The battery of a robot car lies flat on the floor plate and is changed often. It needs a holder that one hand can release without tools.

- The pack measures 124 x 71 x 42 mm, weighs 0.66 kg and has a soft wrapped skin.
- The floor has two M4 threads on the pack's long centreline, 78 mm either side of its middle.
- A foam pad, 100 x 40 x 3 mm, may lie on the pack. It works best squeezed to 2 mm.
- The pack must stay put in every direction when the car hits a bump: allow three times its weight, 20 N.
- The pack's leads leave near its top corners, and must not be trapped.
- Quantity: 200 a year. Dry and dusty.

A hat-shaped strap over the pack can hold it in all directions, and at 200 a year it is cheapest as one laser-cut blank with folds. I use 2 mm 5052, bent round 2 mm inside radii.

The strap is 44 mm wide and runs along the pack. Its legs stand 0.3 mm clear of the ends and its top 2 mm above the pack, which squeezes the foam as wanted. Two lips fold down over the long sides and overlap them by 11 mm, so the pack cannot slide out sideways. The corners stay open for the leads.

Each foot has a 4.5 mm hole, 78 mm from the middle, for a knurled thumb screw. If a bump lifts the pack with 20 N, the top bends over 127 mm: 635 N mm / 29 mm³ = 22 MPa.

The lips pass 0.3 mm from the soft skin at every change, where square corners and sharp edges can cut the pack. So the lips' four free corners are rounded to 3 mm, and all edges of the blank are deburred and broken by about 0.3 mm before it is folded.

The part in CadQuery (millimetres):

```python
"""Battery clamp."""

import cadquery as cq

CLEAR = {2.5: 2.9, 3: 3.4, 4: 4.5, 5: 5.5, 6: 6.6}
SHEET, BEND_R = 2, 2
BATTERY = (124, 71, 42)
CLAMP_FOOT = 21
CLAMP_HALF = 22
CLAMP_LIP = 14
CLAMP_LIP_R = 3  # the lips pass close to the pack's soft skin
CLAMP_SCREW = BATTERY[0] / 2 + 16

CLAMP_X, CLAMP_Y, CLAMP_Z = BATTERY[0] / 2 + 0.3 + SHEET / 2, BATTERY[1] / 2 + 0.3 + SHEET / 2, BATTERY[2] + 2 + SHEET / 2
X_IN, X_OUT = CLAMP_X - SHEET / 2, CLAMP_X + SHEET / 2
Y_IN, Y_OUT = CLAMP_Y - SHEET / 2, CLAMP_Y + SHEET / 2
Z_IN, Z_OUT = CLAMP_Z - SHEET / 2, CLAMP_Z + SHEET / 2
FOOT_END = CLAMP_X + CLAMP_FOOT
LIP_END = CLAMP_Z - CLAMP_LIP

CLAMP_LINE = [
    (-FOOT_END, 0), (-FOOT_END, SHEET), (-X_OUT, SHEET), (-X_OUT, Z_OUT),
    (X_OUT, Z_OUT), (X_OUT, SHEET), (FOOT_END, SHEET), (FOOT_END, 0),
    (X_IN, 0), (X_IN, Z_IN), (-X_IN, Z_IN), (-X_IN, 0),
]
LIP_LINE = [
    (-Y_OUT, LIP_END), (-Y_OUT, Z_OUT), (Y_OUT, Z_OUT), (Y_OUT, LIP_END),
    (Y_IN, LIP_END), (Y_IN, Z_IN), (-Y_IN, Z_IN), (-Y_IN, LIP_END),
]

# the strap with its feet: insides of the bends, then outsides
strap = (
    cq.Workplane("XZ")
    .polyline(CLAMP_LINE).close()
    .extrude(CLAMP_HALF, both=True)
    .edges("|Y and (not (<X or >X or <Z or >Z))").fillet(BEND_R)
    .edges("|Y and (<Z or >Z) and (not (<X or >X))").fillet(BEND_R + SHEET)
)

# the lips' free corners; all edges of the blank are also deburred and broken by 0.3, which isn't drawn
lips = (
    cq.Workplane("YZ")
    .polyline(LIP_LINE).close()
    .extrude(CLAMP_HALF, both=True)
    .edges("|X and (not (<Y or >Y or <Z or >Z))").fillet(BEND_R)
    .edges("|X and >Z").fillet(BEND_R + SHEET)
    .edges("|Y and <Z").fillet(CLAMP_LIP_R)
)

result = (
    strap.union(lips)
    .copyWorkplane(cq.Workplane("XY", origin=(0, 0, SHEET)))
    .pushPoints([(CLAMP_SCREW, 0), (-CLAMP_SCREW, 0)])
    .hole(CLEAR[4])
)
```
